This is the inner end of a model aircraft's left wing half, with left and right as seen from ahead. Offsets run left from the centreline, stations aft, heights from the flat underside, in mm.

- Section: leading edge 572, chord 306 at the centre; 682 and 204 at 1392.5. Top, % chord/height: 0/2.9, 1/4.7, 2.5/6, 5/7.5, 10/9.3, 20/11.1, 30/11.5, 40/11.2, 50/10.3, 60/8.9, 70/7, straight to 100/0; add 1.4 mm. Underside nose: 1/1.5, 2.5/0.85, 5/0.35, 10/-0.15.
- Skins: 0.6, bonded, the upper from offset 24 and 3% of chord, the lower from 36 ahead of the slat's line; slots in the lower at offset 20, stations 700 and 805.
- Other half: starts 0.3 past the centreline.
- Slat: begins 151.8 along a line from station 655, swept 3.8°; fixed nose ahead of that line.
- Main spar: 25.4, height 15.5, station 694.4, swept 2.85°, from offset 8; a 22 joiner runs through it into the other half. Rear spar: 8, height 11, station 783.
- M5 bolts: offset 13, stations 640 and 822, heads at 22 and 12; 100 N each.
- Socket: 10 x 30, offset 19, station 748.
- 40 a year.

One piece has to seat two spars, two bolts and a socket, and also form the leading edge beside the slat. Sintered PA12 does all that without a tool.

Up to offset 34 it is a channel, open outboard, with a 1 mm inner wall and floor and a 0.8 mm top. Its upper surface lies 0.7 mm under the wing's, for skin and glue. Ahead of the slat's line, a hollow nose runs out to 1.6 mm short of the slat. Ahead of the skins' front edges nothing covers it, and a nose 0.7 mm inside the wing's section would leave a step at each skin. There it is built out by 0.7 mm to the full section, which makes its wall 1.5 mm thick, and it stops 0.3 mm short of each skin's edge. The upper skin lies flush with it, and the flat lower one stands at most 0.2 mm proud.

Each spar has a seat with a 1 mm wall and 0.1 mm of glue all round. The bolts pull on 13 mm bosses, bored 10.4 for the heads. A 3 mm web ties each boss to the inner wall, so the thin floor does not take the pull alone.

Two tabs drop into the skin's slots and set the part's place. Two 46 x 24 mm windows in the nose save weight where the skins cover them. The channel ends at station 866, where only about 3 mm remains between the skins.

CAD program (FreeCAD, mm):

```python
"""Left root rib. X runs to the right as seen from ahead, so offsets to the left count along -X."""

import math

import FreeCAD as App
import Part
from FreeCAD import Vector

BOND = 0.1  # glue line
PRINT_WALL = 0.8
M5_CLEAR = 5.5
HALF_SPAN, ROOT_GAP = 1392.5, 0.3
ROOT_LE, TIP_LE = 572, 682
ROOT_CHORD, TIP_CHORD = 306, 204
EDGE_T = 1.4  # thickness of every trailing edge
AIRFOIL = ((20, -0.45), (15, -0.4), (10, -0.15), (5, 0.35), (2.5, 0.85), (1, 1.5), (0, 2.9), (1, 4.7), (2.5, 6), (5, 7.5),
           (10, 9.3), (15, 10.4), (20, 11.1), (30, 11.5), (40, 11.2), (50, 10.3), (60, 8.9), (70, 7))
TAIL_SLOPE = AIRFOIL[-1][1] / (100 - AIRFOIL[-1][0])
SKIN = 0.6
CORE = SKIN + BOND  # what carries a skin lies this far under the outer face
SKIN_NOSE = 3  # per cent of chord at which the upper skin starts
SKIN_PLAY = 0.3  # between the bare nose and the skins' front edges
RIB_T = 2
TAB_L = 10
ROOT_TABS = ((20, 700), (20, 805))
ROOT_RIB_X = 34
SPAR_AT, SPAR_Z = 40, 15.5  # per cent
SPAR_D = 25.4
REAR_SPAR_D = 8
REAR_SPAR_Y = 783
REAR_SPAR_Z = 11
WING_BOLT_X, WING_BOLTS = 13, ((640, 22), (822, 12))  # station and height of the head's seat
BOLT_WEB_T = 3  # ties each wing bolt's boss to the root rib's wall
WING_PLUG_X = 19
WING_PLUG_Y = 748
WING_PLUG_W = 10
WING_PLUG_L = 30
SLAT_PIVOT_Y = 655
SLAT_SWEEP = 3.8
SLAT_CUTS = (151, 432, 695, 912, 1106, 1323)
SLAT_GAP = 1.6
COVE_R = 36  # the lower skin starts this far ahead of the slat's line
WELLS = ((875, 115), (950, 150))  # only the first station is used here: the channel ends 9 ahead of it


def cos(degrees):
    return math.cos(math.radians(degrees))


def tan(degrees):
    return math.tan(math.radians(degrees))


def spot(place, x=0, y=0, z=0):
    return place.multVec(Vector(x, y, z))


def plan(place, *points):
    """Points of a place's XY plane, as seen from above."""
    return [tuple(spot(place, *point))[:2] for point in points]


def slab(outline, low, high):
    """An outline extruded between two heights."""
    points = [Vector(x, y, low) for x, y in outline]
    return Part.Face(Part.makePolygon(points + points[:1])).extrude(Vector(0, 0, high - low))


def block(x, y, z):
    """A box between limits in X, Y and Z."""
    return Part.makeBox(x[1] - x[0], y[1] - y[0], z[1] - z[0], Vector(x[0], y[0], z[0]))


def rod(diameter, start, end):
    """A cylinder from point to point."""
    run = end - start
    return Part.makeCylinder(diameter / 2, run.Length, start, run)


def chord(x):
    return ROOT_CHORD + (TIP_CHORD - ROOT_CHORD) * abs(x) / HALF_SPAN


def station(x, percent):
    return ROOT_LE + (TIP_LE - ROOT_LE) * abs(x) / HALF_SPAN + chord(x) * percent / 100


AIRFOIL_RUN = [0.0]
for a, b in zip(AIRFOIL, AIRFOIL[1:]):
    AIRFOIL_RUN.append(AIRFOIL_RUN[-1] + math.dist(a, b))


def spline(points, ends):
    """A cubic through points at the parameters of AIRFOIL_RUN, with the given derivatives at its ends."""
    steps = [b - a for a, b in zip(AIRFOIL_RUN, AIRFOIL_RUN[1:])]
    slopes = [(b - a) / step for a, b, step in zip(points, points[1:], steps)]
    inner = range(1, len(points) - 1)
    ways = [ends[0], *slopes[1:], ends[1]]
    for _ in range(60):  # settles on the derivatives that keep the curvature continuous
        for i in inner:
            g, h = steps[i - 1], steps[i]
            ways[i] = ((slopes[i - 1] * h + slopes[i] * g) * 3 - ways[i - 1] * h - ways[i + 1] * g) / (2 * (g + h))
    poles = [points[0], points[0] + ends[0] * (steps[0] / 3)]
    for i in inner:
        g, h = steps[i - 1], steps[i]
        poles.append(points[i] + (ways[i] * (g + h) + ways[i + 1] * g - slopes[i] * (3 * g)) / 3)
    poles += [points[-1] - ends[1] * (steps[-1] / 3), points[-1]]
    curve = Part.BSplineCurve()
    curve.buildFromPolesMultsKnots(poles, [4, *(1 for _ in inner), 4], AIRFOIL_RUN, False, 3)
    return curve.toShape()


AIRFOIL_ENDS = (Vector(0, -1, 0), Vector(0, 1, -TAIL_SLOPE).normalize())
AIRFOIL_LINE = spline([Vector(0, *p) for p in AIRFOIL], AIRFOIL_ENDS)
AIRFOIL_WAYS = [AIRFOIL_LINE.tangentAt(run) for run in AIRFOIL_RUN]


def wing_section(x, inset):
    """The airfoil at an offset. It runs on past the trailing edge and below the flat underside, where outlines trim it."""
    size, past = chord(x) / 100, 3
    points = [Vector(x, station(x, u) + inset * d.z, EDGE_T + h * size - inset * d.y) for (u, h), d in zip(AIRFOIL, AIRFOIL_WAYS)]
    curve = spline(points, [d * size for d in AIRFOIL_ENDS])
    end = points[-1] + Vector(0, 1, -TAIL_SLOPE) * (station(x, 100) + past + inset - points[-1].y)
    corners = (points[-1], end, Vector(x, end.y, -6 - inset), Vector(x, points[0].y, -6 - inset), points[0])
    return Part.Wire([curve, *(Part.makeLine(a, b) for a, b in zip(corners, corners[1:]))])


def wing_body(inset, *offsets):
    return Part.makeLoft([wing_section(x, inset) for x in offsets], True, True)


SPAR_SWEEP = math.degrees(math.atan2(station(HALF_SPAN, SPAR_AT) - station(0, SPAR_AT), HALF_SPAN))
SPAR_LINE = App.Placement(Vector(0, station(0, SPAR_AT), SPAR_Z), App.Rotation(Vector(0, 0, 1), SPAR_SWEEP))
SLAT_LINE = App.Placement(Vector(0, SLAT_PIVOT_Y, 0), App.Rotation(Vector(0, 0, 1), SLAT_SWEEP))


def slat_line(x, v):
    """Station of the line that runs v behind the slats' pivots."""
    return SLAT_PIVOT_Y + x * tan(SLAT_SWEEP) + v / cos(SLAT_SWEEP)


def tabs(places):
    return [block((x - RIB_T / 2, x + RIB_T / 2), (y - TAB_L / 2, y + TAB_L / 2), (BOND, SKIN)) for x, y in places]


def spar_seat(diameter, start, end):
    return rod(diameter, spot(SPAR_LINE, start), spot(SPAR_LINE, end))


def rear_spar_seat(diameter, start, end):
    return rod(diameter, Vector(start, REAR_SPAR_Y, REAR_SPAR_Z), Vector(end, REAR_SPAR_Y, REAR_SPAR_Z))


def plug_seat(play, height):
    """Room for the connector, with play over its whole width and length."""
    w, l = WING_PLUG_W + play, WING_PLUG_L + play
    return Part.makeBox(w, l, height, Vector(WING_PLUG_X - w / 2, WING_PLUG_Y - l / 2, 0))


def window(x, y):
    """A rounded opening, centred on a point of the slats' line."""
    box = Part.makeBox(46, 24, 50, Vector(x - 23, y - 12, 0))
    box = box.makeFillet(5, [e for e in box.Edges if e.BoundBox.ZLength > 49])
    return box.transformed(SLAT_LINE.toMatrix())


def make_right_root_rib():
    """A channel that takes the spars, the wing bolts and the connector, with the fixed leading edge inboard of the slats."""
    end_s, rear = SLAT_CUTS[0] - SLAT_GAP / 2, WELLS[0][0] - 9
    nose = plan(SLAT_LINE, (end_s, -100), (end_s, -0.3))

    room = slab([(ROOT_GAP + 1, ROOT_LE), *plan(SLAT_LINE, (end_s - PRINT_WALL, -100), (end_s - PRINT_WALL, 5)),
                 (ROOT_RIB_X + 5, rear - 8), (ROOT_GAP + 1, rear - 8)], CORE + PRINT_WALL + 0.1, 50)
    room = room.common(wing_body(CORE + PRINT_WALL, -1, end_s + 20))
    room = room.cut(spar_seat(SPAR_D + 2.2, -5, ROOT_RIB_X + 5))
    room = room.cut(rear_spar_seat(REAR_SPAR_D + 2.2, 0, ROOT_RIB_X + 9))
    for y, _ in WING_BOLTS:
        room = room.cut(Part.makeCylinder(6.5, 50, Vector(WING_BOLT_X, y, 0)))
        room = room.cut(block((0, WING_BOLT_X), (y - BOLT_WEB_T / 2, y + BOLT_WEB_T / 2), (0, 50)))
    room = room.cut(plug_seat(3, 5))

    # ahead of the skins' front edges the nose fills the wing's full section
    edge = -COVE_R - SKIN_PLAY
    bare = slab([(ROOT_GAP, ROOT_LE - 5), nose[0], *plan(SLAT_LINE, (end_s, edge)), (ROOT_GAP, slat_line(ROOT_GAP, edge))], 0, 50)
    bare = bare.common(wing_body(0, 0, end_s + 19))
    bare = bare.cut(slab([*[(x, station(x, SKIN_NOSE) - SKIN_PLAY) for x in (0, end_s + 19)],
                          (end_s + 19, SLAT_PIVOT_Y), (0, SLAT_PIVOT_Y)], 10, 50))  # room for the upper skin

    part = slab([(ROOT_GAP, ROOT_LE - 5), *nose, (ROOT_RIB_X, slat_line(ROOT_RIB_X, -0.3)), (ROOT_RIB_X, rear), (ROOT_GAP, rear)],
                SKIN, SKIN + 50)
    part = part.common(wing_body(CORE, 0, end_s + 19))
    part = part.fuse(bare).removeSplitter()
    part = part.cut(room)
    for x, y in ((66, -18), (120, -18)):  # both skins cover these windows
        part = part.cut(window(x, y))
    part = part.cut(spar_seat(SPAR_D + 2 * BOND, -5, ROOT_RIB_X + 5))
    part = part.cut(rear_spar_seat(REAR_SPAR_D + 2 * BOND, -1, ROOT_RIB_X + 1))
    for y, seat in WING_BOLTS:
        part = part.cut(Part.makeCylinder(5.2, 30, Vector(WING_BOLT_X, y, seat)))
        part = part.cut(Part.makeCylinder(M5_CLEAR / 2, 30, Vector(WING_BOLT_X, y, seat - 30)))
    part = part.cut(plug_seat(2 * BOND, 6))
    return part.fuse(tabs(ROOT_TABS)).removeSplitter()


part = make_right_root_rib()

result = part.mirror(Vector(0, 0, 0), Vector(1, 0, 0))
Part.show(result)
```
